Design the rear cover of a robot arm's head. It shuts the head against rain and hosing, and carries two circuit boards.

Datum: the head's rear face, 90 mm square, and its centre. Four M3 threads lie there on 70 × 54 mm. Foam, 1.5 mm thick with 6.3 mm holes at the screws, is to be squeezed to 1 mm. A motor of 22 mm diameter, its axis 29 mm to one side, stands out of the head by 41 mm.

Each board is 54 × 32 × 1.6 mm, with parts up to 7.7 mm high on one face and two M3 screws 46 mm apart. On the same face the cable plugs, with their mates, stand up to 13.4 mm high. Board and cover are separated by 0.5 mm washers. The boards should come away with the cover for service.

Stay within the head's outline. Every gram here loads the whole arm. The finish is gloss black, and we make 60 a year.

Channels, posts and a thin shell in one light piece would need a costly mould. Sixty a year don't pay for that, so the cover is sintered from PA12, then smoothed and painted.

The boards hang side by side inside the end wall, on four posts with M3 threaded inserts, and their tall parts face the motor. That sets the depth. The posts end 52 mm from the head. Less 0.5 mm of washer, 1.6 of board and 7.7 of parts, 42.2 mm remain, 1.2 mm clear of the motor. The mated plugs reach to 36.5 mm, past the motor's end, so they must stand beside it: the nearest is centred 16.6 mm from the motor's axis, which leaves 5.6 mm for half its width. The cover ends at 58 mm.

The shell is 2 mm thick and 90 × 74 mm outside, with 16 mm corners. Four closed channels run through it for the screws. Their heads sit deep inside, 6 mm from the head's face, so short screws do and the room with the boards stays sealed. At each screw a 1 mm stop sets the foam's squeeze.

The model, in CadQuery:

```python
"""Head cover. X runs rearward: the head's rear face is at x = 47, its centre at y = z = 0, and the motor's axis at y = -29."""

from math import atan2, degrees, hypot
import cadquery as cq

CLEAR = {2: 2.4, 2.5: 2.9, 3: 3.4, 4: 4.5, 5: 5.5, 6: 6.6}  # ISO 273 medium


def corners_of(w, h, x=0.0, y=0.0):
    return [(x + i * w / 2, y + j * h / 2) for i, j in ((-1, -1), (1, -1), (1, 1), (-1, 1))]


FOAM_GAP = 1
BOARD_HOLES = [(-23, 0), (23, 0)]
HEAD_W = 90
HEAD_X = (-45, 47)
COVER_END = 105
COVER_H = 74
COVER_FLOOR = 99
COVER_SCREWS = corners_of(70, 54)
SHELL = 2
COVER_BOARDS = [(0, 16.5), (0, -16.5)]  # y, z; their 7.7 capacitors clear the roll motor by 1.2
COVER_POSTS = [(y, z) for _, z in COVER_BOARDS for y, _ in BOARD_HOLES]


def along_x(x):
    """Sketch in y, z; heights are x"""
    return cq.Workplane("YZ", origin=(x, 0, 0))


x0, floor = HEAD_X[1] + FOAM_GAP, COVER_END - SHELL
cover = (
    along_x(x0)
    .rect(HEAD_W, COVER_H)
    .extrude(COVER_END - x0)
    .edges("|X")
    .fillet(16)
    .faces(">X")
    .edges()
    .fillet(2)
)

# hollow, screw channels with stops for the gasket, and posts of the boards
hollow = (
    along_x(x0)
    .rect(HEAD_W - 2 * SHELL, COVER_H - 2 * SHELL)
    .extrude(floor - x0)
    .edges("|X")
    .fillet(16 - SHELL)
)
for y, z in COVER_SCREWS:
    dy, dz = 0.2 * y, 0.25 * z
    channel = (
        along_x(x0)
        .center(y + dy / 2, z + dz / 2)
        .slot2D(hypot(dy, dz) + 10, 10, degrees(atan2(dz, dy)))
        .extrude(floor - x0)
    )
    hollow = hollow.cut(channel)

result = (
    cover.cut(hollow)
    .copyWorkplane(along_x(HEAD_X[1]))
    .pushPoints(COVER_SCREWS)
    .circle(6 / 2)
    .extrude(x0 - HEAD_X[1])
    .copyWorkplane(along_x(COVER_END))
    .pushPoints(COVER_SCREWS)
    .cboreHole(CLEAR[3], 6.2, COVER_END - HEAD_X[1] - 6)
    .copyWorkplane(along_x(COVER_FLOOR))
    .pushPoints(COVER_POSTS)
    .circle(8 / 2)
    .extrude(floor - COVER_FLOOR)
    .copyWorkplane(along_x(COVER_FLOOR))
    .pushPoints(COVER_POSTS)
    .circle(4 / 2)
    .cutBlind(4.5)
)
```
